- Backbone of a small air-driven weld head: it joins guide rail, cylinder bracket and lower stop to an upright mounting plate.
- Datum: mid-width, on the mounting plate's face, at the part's foot.
- Mounting plate: four M5 screws from behind, at x ±19, heights 27 and 82.
- Guide rail: 12 wide, 95 long, from height 17.5, its back 10 in front of the plate; four M3 screws 25 apart, the first at 27.5.
- Cylinder bracket: sits on the top end at height 117, with two M5 screws from above at x ±20.
- Stop block: front face, two M4 screws at x ±8, height 5.
- Clamp washers on the plate leave 71 mm of width.
- Load: 124 N upward, 78 mm in front of the plate.
- 200 a year.

The rail must be straight and square to the bracket, so the base is milled from 6061 aluminium in two set-ups: 54 wide, 117 high and 11 thick.

A groove 1 mm deep and 12.1 mm wide locates the rail by its sides, with 0.1 mm of play, and puts its back 10 mm from the plate. The groove runs out at the top, so the cutter leaves corners only at the lower end. It starts at height 12, and its 4.2 mm corners end at 16.2, clear of the rail at 17.5.

The bracket's screws set the thickness. They enter the top end along the middle of the 11 mm, which leaves 3 mm of metal on each side of an M5 thread. These two holes are tapped 11 mm deep in a jig. All other threads go right through, so they are easy to tap and clean. The part is anodised.

The part in build123d (millimetres):

```python
"""Head base."""

import math
from collections import namedtuple
from build123d import *

UP = (0, 0, 1)
DOWN = (0, 0, -1)
RIGHT = (1, 0, 0)
BACK = (0, 1, 0)
SIDES = (-1, 1)
ON = (Align.CENTER, Align.CENTER, Align.MIN)
COARSE = {2.5: 0.45, 3: 0.5, 4: 0.7, 5: 0.8, 6: 1, 8: 1.25, 10: 1.5, 12: 1.75}
TAP_DRILL = {2.5: 2.05, 3: 2.5, 4: 3.3, 5: 4.2, 6: 5, 8: 6.8, 16: 15}
DRILL_POINT = 118
BASE_W, BASE_T, BASE_Z0, BASE_Z1 = 54, 11, 833, 950
BASE_SCREWS = [(i * 19, z) for i in SIDES for z in (860, 915)]
REGISTER, REGISTER_PLAY = 1, 0.1  # depth of the groove that locates the rail, and the rail's play in it
RAIL_Z = 898
BRACKET_SCREW_X = 20
STOP_H = 10
STOP_SCREW_X = 8
RAIL_SEAT_Z = STOP_H + 2  # above the base's foot
WINDOW_R = 4.2
Drilling = namedtuple("Drilling", "at along d depth end thread sink", defaults=("through", 0, 0))


def tapped(at, along, d, thread, through=False):
    return Drilling(at, along, d, thread if through else thread + 3 * COARSE[d], "through" if through else "point", thread)


GUIDE_WR = 12  # rail width
GUIDE_PITCH = 25  # rail holes' pitch
RAIL_SCREWS = [RAIL_Z + (k - 1.5) * GUIDE_PITCH for k in range(4)]
BASE_FACE_HOLES = ([tapped((0, REGISTER - BASE_T, z - BASE_Z0), BACK, 3, BASE_T - REGISTER, True) for z in RAIL_SCREWS]
                   + [tapped((x, -BASE_T, z - BASE_Z0), BACK, 5, BASE_T, True) for x, z in BASE_SCREWS]
                   + [tapped((i * STOP_SCREW_X, -BASE_T, STOP_H / 2), BACK, 4, BASE_T, True) for i in SIDES])
BASE_END_HOLES = [tapped((i * BRACKET_SCREW_X, -BASE_T / 2, BASE_Z1 - BASE_Z0), DOWN, 5, 11) for i in SIDES]


def at(x, y, z, up=UP, along=None):
    """A place, with the piece's z toward up and its x toward along."""
    return Location(Plane((x, y, z), along or (BACK if abs(up[0]) > 0.9 else RIGHT), up))


def facing_front(y):
    """A sketch plane at y, on which x runs right and z up; it looks to the front."""
    return Plane.XZ.offset(-y)


def drill(holes):
    """Cuts drilled and tapped holes into the piece that is being built."""
    for hole in holes:
        core = TAP_DRILL[hole.d] if hole.thread else hole.d
        with Locations(at(*hole.at, hole.along)):
            Cylinder(core / 2, hole.depth, align=ON, mode=Mode.SUBTRACT)
            if hole.thread:
                Cylinder(hole.d / 2, hole.thread, align=ON, mode=Mode.SUBTRACT)
            if hole.sink:
                Cone(hole.sink / 2, 0, hole.sink / 2, align=ON, mode=Mode.SUBTRACT)
            if hole.end == "point":
                with Locations((0, 0, hole.depth)):
                    Cone(core / 2, 0, core / 2 / math.tan(math.radians(DRILL_POINT / 2)), align=ON, mode=Mode.SUBTRACT)


with BuildPart() as base:
    Box(BASE_W, BASE_T, BASE_Z1 - BASE_Z0, align=(Align.CENTER, Align.MAX, Align.MIN))
    with BuildSketch(facing_front(-BASE_T)):  # the rail's seat runs out at the top
        with Locations((0, BASE_Z1 - BASE_Z0)):
            RectangleRounded(GUIDE_WR + REGISTER_PLAY, 2 * (BASE_Z1 - BASE_Z0 - RAIL_SEAT_Z), WINDOW_R)
    extrude(amount=-REGISTER, mode=Mode.SUBTRACT)
    drill(BASE_FACE_HOLES + BASE_END_HOLES)

result = base.part
```
